- A case on an instrument's deck holds five half-width panels. This part forms its left wall and its top.
- Datum: the case's front lower left corner, outside. The case is 269 mm wide, 470 high and 486 deep.
- The deck has M5 nuts 16 mm from the left face, 60 and 426 mm behind the front.
- The right wall is a separate 1.5 mm sheet whose upper edge ends 458 mm above the deck. It is joined edge to edge and must look like one surface.
- A front frame of 266 × 467 mm fits inside the front edge, and a 264 × 464 mm cover inside the back. Steel angles, 30 × 30 mm, stand in the upright corners.
- An M5 earth stud goes on the left wall's inside.
- Load: a 1.7 kg monitor and four 0.17 kg panels, on the angles.
- Laboratory air; 40 a year.

Left wall and top are one piece of 1.5 mm DC01 sheet, laser cut, folded three times and powder coated after welding.

The right wall cannot be part of the same sheet. It would make a channel 470 mm deep and only 269 mm wide, and at the last fold the first wall would swing into the press brake's punch.

The top therefore turns down at the right by 12 mm and stops there. The seam with the right wall then lies on a flat face, where it is butt welded and ground flush, and both upper edges of the case are the same clean bend.

At the foot of the left wall a flange turns inward, about 27 mm wide. It has two 5.5 mm holes, 366 mm apart, for M5 screws into the deck's nuts. The screws are inside the case, out of sight, and are reached through its open front before the panels go in.

The model, in OpenSCAD:

```openscad
// Rack hood. Left wall and top.
// x = 0 is the middle of the case's width, y = 0 its front, z = 0 the deck.
// The brief's datum, the front lower left corner, is at x = -RACK_W / 2.

$fn = 96;

BACK = 486;
SKIN = 1.5;
RACK_W = 269;
RACK_H = 470;
RACK_FLANGE = 26;
RACK_SEAM = RACK_H - 12;
RACK_BOLT_GRID = [RACK_W - 32, BACK - 120];
CLEARANCE = 5.5;  // M5
eps = 0.01;

x = (RACK_W - SKIN) / 2;

// The rack's outline, drawn in to the centres of its bends and grown back by r.
module outline(r) {
    offset(r = r)
        offset(delta = -2 * SKIN)
            translate([-RACK_W / 2, 0])
                square([RACK_W, RACK_H]);
}

// Bottom flange, left wall, top and right lip, bent with an inside radius of SKIN.
module folded() {
    difference() {
        outline(2 * SKIN);
        outline(SKIN);
        translate([RACK_FLANGE - x, -eps])
            square([RACK_W, RACK_SEAM + eps]);
    }
}

module hood() {
    difference() {
        translate([0, BACK, 0])
            rotate([90, 0, 0])
                linear_extrude(BACK)
                    folded();

        // Bolt holes in the flange
        for (j = [-1, 1])
            translate([-RACK_BOLT_GRID[0] / 2, BACK / 2 + j * RACK_BOLT_GRID[1] / 2, -eps])
                cylinder(d = CLEARANCE, h = SKIN + 2 * eps);
    }
}

hood();
```
